Background: a figure-shaped robot has a frame with two upright masts of 25 mm square steel tube. The plastic skirt, 7 kg with its door, hangs from the masts at the waist. This part joins the two.

Datum: midway between the masts, at the height of the skirt's inner top face; x forward.
- Masts: centres at y ±34, welded to this part.
- Skirt: its top lies on this part and is clamped by four M6 screws from above, at x −20 and +28, y ±67. Nobody can hold a nut below.
- The skirt's top has an opening of 76 x 112 mm round the masts.
- Seven leads of 3 to 5 mm rise between the masts.
- Room inside the skirt: an oval reaching 75 mm back, 82 mm forward and 98 mm to each side.

The masts are mild steel and the joint is welded, so the plate is mild steel too, laser-cut flat. The screws need threads in the plate, since no nut can be held. 6 mm gives M6 six full turns, and for a 70 N skirt the plate is then far stiffer than it needs to be.

Two square holes of 25.3 mm slip over the masts and hold them at their spacing during welding. Between them a 56 x 28 mm opening lets the leads through and leaves 7 mm of steel beside each mast.

The outline is 132 x 168 mm with 55 mm corners, to follow the oval waist. It lies 4 mm forward of the masts, centred on the screws. It supports the skirt's top for 24 mm or more on each side of the opening, and for about 19 mm at its corners.

The part in OpenSCAD (millimetres):

```openscad
// Waist plate. The brief's datum lies at x = -30, z = 6 here: z = 0 is the plate's underside.

$fn = 192;
eps = 0.01;

TORSO_MID = -26;  // the middle of the plate and of its four screws
COLUMN_X = -30;
TUBE = 25;
MAST_Y = 34;
WAIST_PLATE = [132, 168, 6];
WAIST_SCREWS = [for (x = [TORSO_MID - 24, TORSO_MID + 24], y = [-67, 67]) [x, y]];

TUBE_R = 2.5;

module rounded_rectangle(x, y, r) {
    offset(r = r)
        square([x - 2 * r, y - 2 * r], center = true);
}

difference() {
    linear_extrude(height = WAIST_PLATE[2])
        translate([TORSO_MID, 0])
            rounded_rectangle(WAIST_PLATE[0], WAIST_PLATE[1], 55);

    translate([0, 0, -eps])
        linear_extrude(height = WAIST_PLATE[2] + 2 * eps) {
            for (y = [-MAST_Y, MAST_Y])
                translate([COLUMN_X, y])
                    rounded_rectangle(TUBE + .3, TUBE + .3, TUBE_R);
            translate([COLUMN_X, 0])
                rounded_rectangle(56, 28, 10);  // for the loom
            for (p = WAIST_SCREWS)
                translate(p)
                    circle(r = 3);
        }
}
```
